When a robot's vertical axis overruns, a dog under the turning column must push the stop along. Origin: on the axis at the column's underside, z up, x through the dog's middle. Below the column a fixed groove runs from z = -58 to -12; the dog enters it through openings between radius 229 and 261, and pushes a steel shoe with up to 57 kN, in either direction. Its contact faces must be radial and stand 9° each side of x, because the stop's travel is worked out from that. The column is iron. It may be milled 12 mm deep for the dog, with a 10 mm cutter, and offers two M12 threads at (243.5, ±22). A 10 mm gauge pin must pass up into the column at (245, 0). 100 a year.

The force comes sideways, 32 mm below the column, so the block stands in the 12 mm pocket and its walls take the push; the two M12 screws only hold it against tipping. Its corners have a 5 mm radius to suit the 10 mm cutter.

It is 64 mm high, so it ends 6 mm above the groove's floor. About 24 mm wide, it passes the 32 mm openings. The 9° faces make it 77 mm long, which is the direction that bends: 57 kN x 32 mm on 20,000 mm³, with the screw holes taken off, gives about 90 MPa. C45 bar has ample reserve.

The screw heads are sunk in the lower end, clear of the groove's floor. An 11 mm hole between them lets the gauge pin through without guiding it, since the column locates the pin. All of it is milled from flat bar.

The model, in CadQuery:

```python
"""Stop dog, drawn upside down: z = 0 is its end on the pocket's floor, 12 mm above the column's underside, and z points down."""

import math
import cadquery as cq


def polar(r, angle):
    return r * math.cos(math.radians(angle)), r * math.sin(math.radians(angle))


def wedge(inner, outer, start, end, r):
    """A block between two radii, whose end faces point at the origin."""
    centres = [
        polar(at, angle + side * math.degrees(math.asin(r / at)))
        for at, angle, side in ((inner + r, start, 1), (outer - r, start, 1), (outer - r, end, -1), (inner + r, end, -1))
    ]
    return cq.Workplane("XY").polyline(centres).close().offset2D(r, "arc")


CLEAR = {10: 11, 12: 13.5}  # ISO 273 medium
SUNK = {12: (19, 13)}
GAUGE_PIN = 10
STOP_R = {"A1": 245}


def astride(width):
    """Inner and outer radius of what lies on the path of the A1 stop."""
    return STOP_R["A1"] - width / 2, STOP_R["A1"] + width / 2


DOG_W = 24
DOG_HALF = 9
DOG_H = 64
DOG_HOLES = [(STOP_R["A1"] - 1.5, side * 22) for side in (1, -1)]
A1_GAUGE = (STOP_R["A1"], 0)

result = (
    wedge(*astride(DOG_W), -DOG_HALF, DOG_HALF, 5)
    .extrude(DOG_H)
    .faces(">Z")
    .workplane(origin=(0, 0, 0))
    .pushPoints(DOG_HOLES)
    .cboreHole(CLEAR[12], *SUNK[12])
    .faces(">Z")
    .workplane(origin=(0, 0, 0))
    .pushPoints([A1_GAUGE])
    .hole(CLEAR[GAUGE_PIN])
)
```
